Plugs pushed into the back of a rack instrument try to slide its main circuit board forward in the side-wall slots. Four of these parts, two at each wall, stop it and also connect the board's ground to the case. 800 a year, dry room air.

Measure from the corner where the wall's inner face meets the board's near face:

- An M3 × 8 screw comes through the 2 mm board and a 0.5 mm washer, 14 mm from the wall. Its hole in the board is 3.7 mm, for adjustment.
- An M3 × 12 countersunk screw comes through 6 mm of wall, 10 mm from that face.
- Load: 60 N along the wall, from the mains plug, taken by one part alone.
- Room: 23 mm out from the wall, 12 mm along it, 20 mm from the board.

Two tapped holes at right angles in a conducting block are all this needs. It is sawn from 6061 bar, 20 × 10 × 15 mm, drilled, tapped and left bare so that it conducts: to the board through its face, and to the wall through the screw. Anodising insulates, so the wall's countersinks for these screws must be recut to bare metal after it; on an anodised countersink the screw's head can't be relied on to connect.

The board's hole has play, so friction must hold the 60 N. At a coefficient of 0.15 that takes 400 N of clamping, and an M3 screw at 0.5 N·m gives about 800 N. The force acts 14 mm from the wall and pries on a face 10 mm wide: 60 × 14 / 5 = 168 N at the wall's screw, also well below its clamping.

Both threads are 8 mm long in 10 mm core holes, so neither screw bottoms: they enter 5.5 and about 6 mm. The wall's hole ends 10 mm in, short of the board's hole at 14 mm, which leaves 2.75 mm of metal between them.

CAD program (OpenSCAD, mm):

```openscad
// Board block. x inward from the wall's inner face; the circuit board lies on z = 0.

$fn = 96;

HEIGHT = 88;
RIB_Z = 14;
M3_CORE = 2.5;
M3_THREAD = 8;
SPACER = 50;
CONTROL_Z = 18;
HV_Z = CONTROL_Z + SPACER;
BLOCK = [20, 10, 15];
BLOCK_SCREW = 14;
BLOCK_DROP = HV_Z - HEIGHT / 2 - RIB_Z;

eps = 0.01;

// Blind hole from z = 0 down.
module hole(d, depth) {
    translate([0, 0, -depth])
        cylinder(d = d, h = depth + eps);
}

module screw_hole() {
    hole(3, M3_THREAD);
    hole(M3_CORE, M3_THREAD + 2);
}

difference() {
    translate([0, -BLOCK[1] / 2, -BLOCK[2]])
        cube(BLOCK);

    translate([BLOCK_SCREW, 0, 0])
        screw_hole();

    translate([0, 0, -BLOCK_DROP])
        rotate([0, -90, 0])
            screw_hole();
}
```
